Job: close the underside of a robot arm's hollow base, so that dust and splashes stay out of the wiring (IP54), and come off for service before the base is bolted down.

- The cover lies in a round recess, 242 mm in diameter. The recess floor is 6 mm above the face on which the base stands, and nothing may reach past that face.
- A gasket takes 0.85 mm of this depth when squeezed. It bears on a land from 218 to 240 mm in diameter.
- The recess floor has twelve M4 threads on a 229 mm circle, evenly spaced, the first at 15°. Their button heads are 2.2 mm high.
- It carries no load but the gasket's pressure.
- 500 are needed a year.

Depth decides the thickness. Of the 6 mm, the gasket takes 0.85 and the screw heads 2.2, which leaves 2.95 mm. A 2 mm sheet keeps everything 0.95 mm clear of the mounting face.

The cover is a flat disc of mild steel, laser cut and zinc plated. It needs no bends, because twelve screws about 60 mm apart press the rim evenly onto the gasket.

The disc is 240 mm across. That covers the whole land and leaves 1 mm all round in the recess. The holes are 4.5 mm, so the disc finds all twelve threads without fitting, and 3.25 mm of steel remains outside each hole.

CAD program (CadQuery, mm):

```python
"""Base cover."""

import cadquery as cq

CLEAR = {3: 3.4, 4: 4.5, 5: 5.5, 6: 6.6, 8: 9, 10: 11, 12: 13.5, 16: 18}

BASE_COVER_D = 240
BASE_COVER_T = 2

result = (
    cq.Workplane("XY")
    .circle(BASE_COVER_D / 2)
    .extrude(BASE_COVER_T)
    .faces(">Z")
    .workplane(origin=(0, 0, BASE_COVER_T))
    .polarArray(229 / 2, 15, 360, 12)
    .hole(CLEAR[4])
)
```
